A spraying drone of 154 kg stands on two skids, each joining a front and a rear leg. 400 are needed a year.

Datum: on the ground, under the drone's middle.
- Two sockets per skid, separate pieces that are pushed on the legs first and then screwed to the frame's underside, 602 up. Their axes start 126 out and 221 before or behind the middle, and run down to 292 out, 362 before or behind, 14 up.
- Socket bores: 28.2, from 12 to 62 down the axis, with a level M6 cross bolt 48 down.
- Clamps for lamps, a crossbar and a spray boom grip the legs; they are bored for 28 mm. The legs must be straight from 150 up.
- Load: level landing at 2 g, 755 N upright on each leg.
- Field ground, stones, chemicals, hosing.

Both socket axes and the ground line lie in one leaning plane, so a single tube can make leg, runner and leg with every bend in that plane. That suits a plain tube bender and needs no welds near the highly loaded sockets.

Clamps and sockets fix the outside at 28 mm. The foot stands 196 mm sideways from the socket's mouth: 755 × 196 = 148 N m. With a 2 mm wall the section modulus is 992 mm³, so 150 MPa, against about 276 for 6061-T6.

All six bends have a centre-line radius of 56, twice the diameter. The tube is bent in the softer T4 temper and aged to T6 afterwards. The runner rises 54 mm in the middle, so the skid bears on its two ends and doesn't rock on a stone between them. The cross holes are 6.6 mm, and the tube is powder-coated below the sockets. The top 50 mm of each leg is masked and keeps only the conversion coat, because 0.06 to 0.1 mm of powder would take up most or all of the socket's 0.1 mm play a side.

The model, in build123d:

```python
"""Skid, drawn flat: x runs along the runner, y up the leaning plane. The origin is midway along the ground line, 292 out and 14 up from the brief's datum."""

import math
from build123d import *

CLEAR = {3: 3.4, 4: 4.5, 5: 5.5, 6: 6.6, 8: 9}  # ISO 273 clearance holes
FRAME_BOTTOM = 602
SKID_D, SKID_WALL, SKID_BEND = 28, 2, 56
SKID_X, SKID_Y = 292, 362  # where the lines of leg and runner meet
LEG_X, LEG_Y = 126, 221  # where a leg's line meets the frame's underside
HUMP_FOOT, HUMP_TOP, HUMP_H = 175, 85, 56
SOCKET_END = 12
SOCKET_BOLT = 48
DOWN = (Align.CENTER, Align.CENTER, Align.MAX)
X, Y, Z = Vector(1, 0, 0), Vector(0, 1, 0), Vector(0, 0, 1)


def at(point, out=Z, x=None):
    """A place whose z points out of a face."""
    return Location(Plane(origin=point, z_dir=out, x_dir=x) if x else Plane(origin=point, z_dir=out))


def mirrored(half):
    """Corners of the right half, and their images on the left."""
    return [*half, *[(-c[0], *c[1:]) for c in reversed(half) if c[0]]]


def drill(places, d, depth, lead=0):
    with Locations(*places):
        Cylinder(d / 2, depth, align=DOWN, mode=Mode.SUBTRACT)
        if lead:
            Cone(d / 2, d / 2 + lead, lead, align=DOWN, mode=Mode.SUBTRACT)


def leg_line(sx, sy):
    top = Vector(sx * LEG_X, sy * LEG_Y, FRAME_BOTTOM)
    return top, (top - Vector(sx * SKID_X, sy * SKID_Y, SKID_D / 2)).normalized()


def leg_socket(sx, sy):
    """z up the leg, x level."""
    top, up = leg_line(sx, sy)
    return at(top, up, Z.cross(up).normalized())


LEGS = [(1, -1), (1, 1), (-1, -1), (-1, 1)]
ENDS = [Rot(0, 0, 180), Location()]  # half a turn for the left skid, none for the right
SKID_SLANT = math.hypot(SKID_X - LEG_X, FRAME_BOTTOM - SKID_D / 2)
SKIDS = [turn * Pos(SKID_X, 0, SKID_D / 2) * Rot(0, -math.degrees(math.asin((SKID_X - LEG_X) / SKID_SLANT)), 0) * at((0, 0, 0), X, Y) for turn in ENDS[::-1]]
SKID_TOP = Vector(LEG_Y, SKID_SLANT) + Vector(SKID_Y - LEG_Y, -SKID_SLANT).normalized() * SOCKET_END
SKID_PATH = mirrored([(SKID_TOP.X, SKID_TOP.Y), (SKID_Y, 0), (HUMP_FOOT, 0), (HUMP_TOP, HUMP_H)])
SOCKET_CROSS = at((0, 0, -SOCKET_BOLT), X)
SKID_HOLES = [SKIDS[0].inverse() * leg_socket(*leg) * SOCKET_CROSS * Pos(0, 0, SKID_D / 2) for leg in LEGS[:2]]

with BuildPart() as skid:
    with BuildLine() as path:
        FilletPolyline(*SKID_PATH, radius=SKID_BEND)
    with BuildSketch(Plane(path.line @ 0, z_dir=path.line % 0)):
        Circle(SKID_D / 2)
        Circle(SKID_D / 2 - SKID_WALL, mode=Mode.SUBTRACT)
    sweep()
    drill([hole * Pos(0, 0, 1) for hole in SKID_HOLES], CLEAR[6], SKID_D + 2)

result = skid.part
```
